- Job: hold a liquid culture in plain view, with its volume readable every 0.5 mL from 1 to 13 mL. Single use, gamma sterilised.
- Datum: the rim plane.
- Cap, inside: its plug needs a 15.2 mm smooth bore from 0.5 mm down, opening to 15.8 mm at the rim. The plug reaches 3.4 mm down when venting, with 14 mL in the tube, and 6.4 mm when sealed, with 13 mL.
- Cap, outside: six soft ribs on a 17.4 mm circle catch under a lip of 17.6 mm, 3.25 mm deep. The cap's skirt reaches 18.2 mm down.
- Holder: a 17.2 mm hole, up to 75 mm deep, which must stay clear of the skirt; round cushion of 8 mm radius.
- Length: 105 mm at most. Mass: 6 g at most.
- Loads: 12 bar at the bottom when spun; 85 N spread outward round the bore, 2.7 mm down.
- 4 to 60 °C, watery media.
- 20 million a year, from tools that open straight.

The contents must be seen and the tube must be cheap and stiff, so it is injection moulded in clear medical polystyrene.

The barrel grows from 15.6 to 17.08 mm, which is 0.5° of draft and still passes the 17.2 mm hole. With a bore from 13.3 to 15.2 mm, 14 mL stands 91.9 mm up. Adding the venting plug's 3.4 mm and 0.3 mm of clearance gives a length of 95.6 mm, which also keeps the skirt 2.4 mm above a 75 mm deep holder.

The bottom is a hemisphere of 7.75 mm radius for the cushion. At its top the wall is 1.1 mm, so 12 bar gives 1.2 × 6.65 / 1.1 = 7.3 MPa, low for polystyrene.

The lip's outer edges are rounded so that they don't shave the cap's ribs. The chamfer blends into the bore with a 0.3 mm radius.

The 25 scale lines are moulded on one side, 0.06 mm high. The barrel shrinks 0.08 mm across, so they leave the cavity without a slide.

CAD program (CadQuery, mm):

```python
"""Tube, upright: z = 0 is the lowest point of the round bottom, and the rim plane (the datum) lies at z = TUBE_L."""

from math import pi, radians, tan
import cadquery as cq

TUBE_L = 95.6
BARREL_FOOT_D, BARREL_DRAFT = 15.6, 0.5
FOOT_BORE = 13.3
FLOOR = 1.0
SEAM = 0.05  # step where the round bottom meets the barrel
LIP_D, LIP_H = 17.6, 3.25
LIP_DRAFT, LIP_R, RIM_R = 0.03, 0.15, 0.3  # both edges are round, so that they don't shave the cap's ribs
RIM_BORE, MOUTH_BORE, CHAMFER_H, MOUTH_R = 15.8, 15.2, 0.5, 0.3  # lead-in for the plug, blended into the bore
FIRST_ML, LAST_ML, STEP_ML = 1, 13, 0.5  # the last lies clear of the sealed plug
LINE_W, LINE_H = 0.36, 0.06
SCALE_ANGLE, LONG_ARC, SHORT_ARC = 244, 88, 64
BOTTOM_R = BARREL_FOOT_D / 2 - SEAM
LIP_Z = TUBE_L - LIP_H
BORE_Z = FLOOR + FOOT_BORE / 2
BORE_SLOPE = (MOUTH_BORE - FOOT_BORE) / 2 / (TUBE_L - CHAMFER_H - BORE_Z)


def level(ml):
    """Height to which so many millilitres fill the hemisphere and the tapered bore."""
    r = FOOT_BORE / 2
    in_bore = 1000 * ml - 2 / 3 * pi * r**3
    return BORE_Z + ((r**3 + 3 * BORE_SLOPE * in_bore / pi) ** (1 / 3) - r) / BORE_SLOPE


def barrel_radius(z):
    return BARREL_FOOT_D / 2 + (z - BOTTOM_R) * tan(radians(BARREL_DRAFT))


# Round bottom, barrel and lip
outside = (
    cq.Workplane("XZ")
    .moveTo(0, 0)
    .radiusArc((BOTTOM_R, BOTTOM_R), -BOTTOM_R)
    .lineTo(BARREL_FOOT_D / 2, BOTTOM_R)
    .lineTo(barrel_radius(LIP_Z), LIP_Z)
    .lineTo(LIP_D / 2 - LIP_DRAFT, LIP_Z)
    .lineTo(LIP_D / 2, TUBE_L)
    .lineTo(0, TUBE_L)
    .close()
    .revolve(360, (0, 0, 0), (0, 1, 0))
    .edges(cq.selectors.RadiusNthSelector(-2)).fillet(LIP_R)
    .edges(">Z").fillet(RIM_R)
)

# Bore and chamfer
bore = (
    cq.Workplane("XZ")
    .moveTo(0, FLOOR)
    .radiusArc((FOOT_BORE / 2, BORE_Z), -FOOT_BORE / 2)
    .lineTo(MOUTH_BORE / 2, TUBE_L - CHAMFER_H)
    .lineTo(RIM_BORE / 2, TUBE_L)
    .lineTo(0, TUBE_L)
    .close()
    .revolve(360, (0, 0, 0), (0, 1, 0))
    .edges(cq.selectors.RadiusNthSelector(-2)).fillet(MOUTH_R)
)
tube = outside.cut(bore)

# Long lines at whole millilitres, short ones at halves
for first, arc in ((FIRST_ML, LONG_ARC), (FIRST_ML + STEP_ML, SHORT_ARC)):
    levels = [level(first + k) for k in range(int(LAST_ML - first) + 1)]
    lines = cq.Workplane("XZ")
    for z in levels:
        r = barrel_radius(z)
        lines = lines.polyline([(r + LINE_H, z), (r - LINE_H, z + LINE_W), (r - LINE_H, z - LINE_W)]).close()
    lines = lines.revolve(arc, (0, 0, 0), (0, 1, 0))
    tube = tube.union(lines.rotate((0, 0, 0), (0, 0, 1), SCALE_ANGLE - arc / 2))

result = tube
```
